Design the driven wheel of a pool robot's track. z runs outwards from the side plate's face.
1. Two bearings, 12 x 28 x 8 mm, at z 6.5 to 14.5 and 22.5 to 30.5.
2. A pinion of 18 teeth, module 1.5, 20 degrees, lies 57 mm from the axis at z 10.5 to 18.5, inside the wheel. It turns at 120 rpm; the wheel needs about 23.
3. The belt lies at z 1.5 to 35.2 with its inner face at radius 80 mm. Its teeth, at z 22.3 to 35.2, are 5.5 mm high, 6.0 mm thick at the root and 4.6 at the tip, at 12.4 mm pitch.
4. A cover disc has three hooks, 120 degrees apart, 22 mm along and 9 mm beside a radius. They catch at z 19.
5. Peak torque 6 N m; 60 N of weight on land.
6. Submerged, without grease. 40,000 a year.

A pinion inside the wheel at 57 mm centres needs a ring of 18 + 2 x 57 / 1.5 = 94 teeth, which gives 23 rpm. Acetal suits wet, ungreased teeth, and one injection moulding joins ring, rim and hub.

A 3 mm web at z 19 to 22 carries everything. The ring gear stands on its inner side, 2 mm thick behind the tooth roots and about 3 mm clear of the rim, so no thick lump forms there. The smooth rim carries the inner part of the belt. Outboard of it, 41 lugs stand between the belt's teeth, and the step between the two keeps the belt from moving in.

The bearing seats are 27.92 mm, a light press. Their middle lies at z 18.5 and the belt's at 18.4, so the load falls between the bearings. Six ribs stiffen the outer side. Three windows take the disc's hooks, and six round holes pierce the web.

The model, in CadQuery:

```python
"""Rear wheel."""

import math
import cadquery as cq

DRAFT = 1
PRESS = 0.08  # by which a moulded seat is smaller than what is pressed in
AXLE_Z = 87
MODULE, BACKLASH, FACE_WIDTH = 1.5, 0.3, 8
RING_TEETH = 94
TRACK_IN, TRACK_STEP, TRACK_OUT = 1.5, 22, 35.5
BAND = 4
RIB = 3
TOOTH = 5.5
RIM, WHEEL_LUGS = AXLE_Z - BAND - RIB, 41
STRETCH = 2.5
WEB_Z, WHEEL_ROOT = TRACK_STEP - 3, RIM - STRETCH - TOOTH - 0.5
GEAR_Z = WEB_Z - FACE_WIDTH
BEARING_D = 28
BEARING_W = 8
HUB_IN, HUB_OUT = 6.5, 30.5
DISC_HOOK = (22, -9)
HOOK_T = 1.8


def polar(r, angle):
    return r * math.cos(math.radians(angle)), r * math.sin(math.radians(angle))


def tan(angle):
    return math.tan(math.radians(angle))


def around(tool, count, start=0):
    return cq.Workplane("XY").polarArray(0, start, 360, count).eachpoint(lambda loc: tool.val().moved(loc))


def gear_room(teeth, z0, z1):
    """The room inside a ring gear: involute teeth at 20 degrees, with a gap on +X."""
    pitch = MODULE * teeth / 2
    base, top, root = pitch * math.cos(math.radians(20)), pitch + MODULE * 1.25, pitch - MODULE * 0.9
    middle = (root + top) / 2

    def involute(r):
        a = math.acos(base / r)
        return math.tan(a) - a

    def at(r, side, k):
        half = math.degrees((math.pi * MODULE + BACKLASH) / (4 * pitch) + involute(pitch) - involute(r))
        return polar(r, 360 * k / teeth + side * half)

    room = cq.Workplane("XY", origin=(0, 0, z0)).moveTo(*at(root, -1, 0))
    for k in range(teeth):
        if k:
            room = room.lineTo(*at(root, -1, k))
        room = (
            room.threePointArc(at(middle, -1, k), at(top, -1, k))
            .lineTo(*at(top, 1, k))
            .threePointArc(at(middle, 1, k), at(root, 1, k))
        )
    return room.close().extrude(z1 - z0)


def wheel_body():
    """Rim, lugs, web, ribs and the hub with its two 6001 seats; behind the disc."""
    rim, root, seat, lean = RIM, WHEEL_ROOT, (BEARING_D - PRESS) / 2, 0.2
    points = [
        (rim, TRACK_STEP),
        (rim - lean, TRACK_IN + 0.5),
        (rim - 0.7, TRACK_IN),
        (rim - 2.6, TRACK_IN),
        (rim - 2.6 - lean, WEB_Z),
        (seat + 2.7, WEB_Z),
        (seat + 2.5, HUB_IN),
        (seat + 0.5, HUB_IN),
        (seat, HUB_IN + 0.5),
        (seat, HUB_IN + BEARING_W),
        (seat - 1.1, HUB_IN + BEARING_W),
        (seat - 1.2, HUB_OUT - BEARING_W),
        (seat, HUB_OUT - BEARING_W),
        (seat, HUB_OUT - 0.5),
        (seat + 0.5, HUB_OUT),
        (seat + 2.5, HUB_OUT),
        (seat + 2.7, TRACK_STEP),
        (root - 2.4, TRACK_STEP),
        (root - 2.4 + lean, TRACK_OUT),
        (root - lean, TRACK_OUT),
        (root, TRACK_STEP),
    ]
    section = (
        cq.Sketch()
        .polygon(points + points[:1])
        .vertices()
        .filter(
            lambda v: seat + 2 < v.X < rim - 2
            and WEB_Z - 0.1 < v.Y < TRACK_STEP + 0.1
            and abs(v.X - root) > 0.1
        )
        .fillet(1.3)
        .reset()
    )
    body = cq.Workplane("XZ").placeSketch(section).revolve(360, (0, 0, 0), (0, 1, 0))

    lug = (
        cq.Workplane("XY", origin=(0, 0, TRACK_STEP))
        .polyline([(root - 1, -1.9), (rim - 0.1, -1.6), (rim - 0.1, 1.6), (root - 1, 1.9)])
        .close()
        .extrude(TRACK_OUT - TRACK_STEP, taper=0.6)
    )

    # a drafted rib that is 1.6 thick at its tip
    height = HUB_OUT - 1 - TRACK_STEP
    rib = (
        cq.Workplane("XY", origin=(seat + 1.5, 0, TRACK_STEP))
        .rect(root - 1 - (seat + 1.5), 1.6 + 2 * height * tan(0.6), centered=(False, True))
        .extrude(height, taper=0.6)
    )

    hook_window = cq.Workplane("XY", origin=(DISC_HOOK[0] - HOOK_T - 1.6, DISC_HOOK[1], WEB_Z)).box(
        HOOK_T + 1.7, 8.4, TRACK_STEP - WEB_Z, centered=(False, True, False)
    )
    holes = (
        cq.Workplane("XY", origin=(0, 0, WEB_Z))
        .polarArray(56, 38, 360, 6)
        .circle(6)
        .extrude(TRACK_STEP - WEB_Z)
    )

    return (
        body.union(around(lug, WHEEL_LUGS))
        .union(around(rib, 6, 8))
        .cut(around(hook_window, 3))
        .cut(holes)
    )


root = MODULE * (RING_TEETH / 2 + 1.25)
ring_gear = (
    cq.Workplane("XZ")
    .polyline([(0, GEAR_Z), (root + 2, GEAR_Z), (root + 2 + FACE_WIDTH * tan(DRAFT), WEB_Z), (0, WEB_Z)])
    .close()
    .revolve(360, (0, 0, 0), (0, 1, 0))
    .cut(gear_room(RING_TEETH, GEAR_Z, WEB_Z))
)

result = wheel_body().union(ring_gear)
```
